A coupling between a small gear motor and the turntable above it. Heights count from the motor's mounting face.
- Motor shaft: 7 mm in diameter, ending at 15 mm, with a flat 2 mm from the axis over its last 10 mm. A boss round it is 1.5 mm high.
- Thrust bearing 51104, from 14.5 to 24.5 mm: its upper washer has a 20 mm bore and must be centred. The turntable's weight goes through the bearing, not the coupling.
- Fixed housing round the coupling: 22 mm bore below the bearing. Two radial holes of 5 mm at 9.5 mm height, 90° apart, let a key in.
- Above the bearing: a 2 mm washer and a 2 mm plate. One central M3 screw holds both, and they must not slip round.
- Torque: up to 0.4 N·m if the plate is held fast.
- Speed: 5 rpm.

The bearing and the shaft give the two diameters: 20 mm outside, a j6 push fit, and a 7.03 mm bore. Both are turned in one chucking, so the plate runs true. Brass C360 cuts cleanly and takes small threads well.

The bush is 22 mm long. It starts 1 mm above the motor's boss and ends level with the bearing's top, so the plate rests on the bearing. The bore is 14 mm deep for 12.5 mm of shaft. The solid end above it holds the M3 thread.

Two M4 set screws at 90°, 7 mm above the bush's lower end, line up with the housing's holes. One bears on the shaft's flat.

Friction under a single M3 screw is a poor drive, so a 3 mm pin is pressed in 6.5 mm off the axis. At 0.4 N·m it carries 62 N, or 9 MPa in shear.

The model, in CadQuery:

```python
"""Drive bush. Heights count from its lower end, 2.5 mm above the motor's mounting face."""

from math import radians, tan
import cadquery as cq

CHAMFER = 0.5
BUSH_L = 22
BUSH_BORE = 7.03
BUSH_BORE_L = 14
SET_SCREW_UP = 7
PIN_HOLE = 2.98
PIN_OUT = 6.5
PIN_IN = 6.5
BEARING_BORE = 20


def slope(angle):
    return tan(radians(angle))


FLAT = -45  # turn of the shaft's flat from facing +Y; the first set screw bears on it
SET_SCREWS = [FLAT + 90, FLAT + 180]

bore = (
    cq.Workplane("XZ")
    .polyline([
        (0, 0),
        (BUSH_BORE / 2, 0),
        (BUSH_BORE / 2, BUSH_BORE_L),
        (0, BUSH_BORE_L + BUSH_BORE / 2 * slope(31)),
    ])
    .close()
    .revolve(360, (0, 0), (0, 1))
)
set_screw = cq.Workplane("YZ", origin=(0, 0, SET_SCREW_UP)).circle(2).extrude(BEARING_BORE)  # M4

bush = (
    cq.Workplane("XY")
    .circle(BEARING_BORE / 2)  # j6 in the 51104 bearing
    .extrude(BUSH_L)
    .edges("%CIRCLE")
    .chamfer(CHAMFER)
    .cut(bore)
    .faces(">Z")
    .workplane(origin=(0, 0, BUSH_L))
    .hole(3)  # M3
)
for angle in SET_SCREWS:
    bush = bush.cut(set_screw.rotate((0, 0, 0), (0, 0, 1), angle))
bush = (
    bush.faces(">Z")
    .workplane(origin=(0, 0, BUSH_L))
    .pushPoints([(PIN_OUT, 0)])
    .hole(PIN_HOLE, PIN_IN)
)

result = bush
```
